- Protects motor leads where they leave the sawn end of a drone's frame tube, and gives them something to be tied to.
- Datum: the tube's end face. The tube is 25 mm across with a 1.5 mm wall, painted.
- Six leads in 4 mm sleeves come out, three for a motor above the tube and three for one below. They bend away beyond the end.
- They are drawn through one at a time after this part is in place, each with a connector 6.5 mm across.
- A cable tie 2.5 mm wide holds all six, 3.2 mm outside the end.
- Load: steady vibration and propeller wash; the leads may get hot in a long climb.
- 40 a year.

Vibration would saw the leads on a raw tube end, so the edge needs a smooth cover that still leaves the tube open. A nylon print does this at forty a year, and it also allows the tongue across the middle, which a plain turned ring could not have.

The sleeve goes 10 mm into the tube and has a 1 mm wall. It is 21.6 mm outside against the tube's 22 mm, which leaves room for glue, and its inner end is tapered to start easily. A 1 mm rim covers the sawn face, and the mouth is fully rounded where the leads bend.

A web 1.2 mm thick crosses the bore and runs out as a tongue 6 mm beyond the end. It sorts the leads: three lie on the upper face and three on the lower. The tongue is 12 mm wide, exactly three sleeves. One tie then draws all six against it. Each half of the bore is about 9 mm high, so the 6.5 mm connectors pass.

The model, in build123d:

```python
"""End bush. Covers the sawn edge, which is z = 0, and leaves the tube open. The leads of the two motors are tied to the two faces of its tongue."""

from build123d import *

TUBE_D = 25
TUBE_WALL = 1.5
TUBE_R = TUBE_D / 2
SLEEVE_D = 4
MOUTH_L, MOUTH_WALL, MOUTH_PLAY, MOUTH_TONGUE = 10, 1, 0.2, (1.2, 6)  # the bush in each end of a side tube; thickness and reach of its tongue

outer, (thick, reach) = TUBE_R - TUBE_WALL - MOUTH_PLAY, MOUTH_TONGUE
bore = outer - MOUTH_WALL
with BuildPart() as bush:
    with BuildSketch(Plane.XZ) as profile:
        Polygon((bore, -MOUTH_L), (outer - 0.3, -MOUTH_L), (outer, 1 - MOUTH_L), (outer, 0), (TUBE_R, 0), (TUBE_R, MOUTH_WALL), (bore, MOUTH_WALL), align=None)
        fillet(profile.vertices().sort_by_distance((bore, MOUTH_WALL))[0], MOUTH_WALL)
    revolve(axis=Axis.Z)
    with BuildSketch(Plane.XZ):
        with Locations((0, -MOUTH_L / 4)):
            Rectangle(bore + outer, MOUTH_L / 2)
        with Locations((0, reach / 2 - 1)):
            RectangleRounded(3 * SLEEVE_D, reach + 2, 1)
    extrude(amount=thick / 2, both=True)

result = bush.part
```
